Design the shaft on which a robot thumb bends at its base. It passes through a yoke 27 mm wide overall. Measured from one outer face of the yoke, its two arms span 0 to 3.4 mm and 23.6 to 27 mm, and a servo's hub spans 7 to 20 mm, with a short collar on each side of the hub. All of them have hexagon bores 6.02 mm across flats. The servo turns the thumb about the yoke with up to 2 N m, and the shaft carries that torque from hub to arms. It must slide in from one side at assembly, stay put in service and come out for repair. The joint is indoors and dry; 200 are needed a year.

Since every bore is a hexagon, the shaft is a plain length of hexagon bar and needs no keys. I saw it from 303 stainless, which machines freely and needs no coating.

The flats are ground in pairs to 5.98 mm. That leaves 0.04 mm in the bores: enough to slide through five bores in line, and little enough for a retaining compound to take up. The compound must be a grade that parts cold, or the shaft won't come out for repair.

Length equals the yoke's width, 27 mm. Each end is tapped M3, 6.5 mm deep, so a screw and washer against the yoke's face hold the shaft both ways and undo with one key. The ends are chamfered to find the bores.

Between hub and arm the torque passes the tapped holes. Even if one arm took all 2 N m, a 6 mm round bar with a 3 mm hole would see about 50 MPa in torsion, and the hexagon is close to that.

The model, in CadQuery:

```python
"""Yoke shaft. It slides through the yoke, both collars and the servo's hub; a screw and washer hold each end."""

import math
import cadquery as cq

THREAD_PITCH = {1.6: 0.35, 2: 0.4, 2.5: 0.45, 3: 0.5}
CLOSE = 0.02
HEX = 6
YOKE_HALF = 13.5


def tapped(body, size, face, depth):
    """A blind thread, drilled two pitches deeper."""
    pitch = THREAD_PITCH[size]
    return body.faces(face).workplane(origin=(0, 0, 0)).cboreHole(size - pitch, size, depth, depth + 2 * pitch)


YOKE_SHAFT_L = 2 * YOKE_HALF
HEX_LEAD_IN = 0.6
YOKE_SHAFT_HEX = HEX - CLOSE  # across its ground flats


def chamfered_hexagon(flats, z0, z1):
    """A hexagon bar along z, turned off at both ends to just under its flats."""
    r = flats / 2 - 0.05
    turned = (
        cq.Workplane("XZ")
        .polyline([
            (0, z0),
            (r, z0),
            (r + HEX_LEAD_IN, z0 + HEX_LEAD_IN),
            (r + HEX_LEAD_IN, z1 - HEX_LEAD_IN),
            (r, z1),
            (0, z1),
        ])
        .close()
        .revolve(360, (0, 0), (0, 1))
    )
    return (
        cq.Workplane("XY")
        .workplane(offset=z0)
        .polygon(6, 2 * flats / math.sqrt(3))
        .extrude(z1 - z0)
        .intersect(turned)
    )


part = chamfered_hexagon(YOKE_SHAFT_HEX, 0, YOKE_SHAFT_L)
part = tapped(part, 3, "<Z", 6.5)
part = tapped(part, 3, ">Z", 6.5)

result = part
```
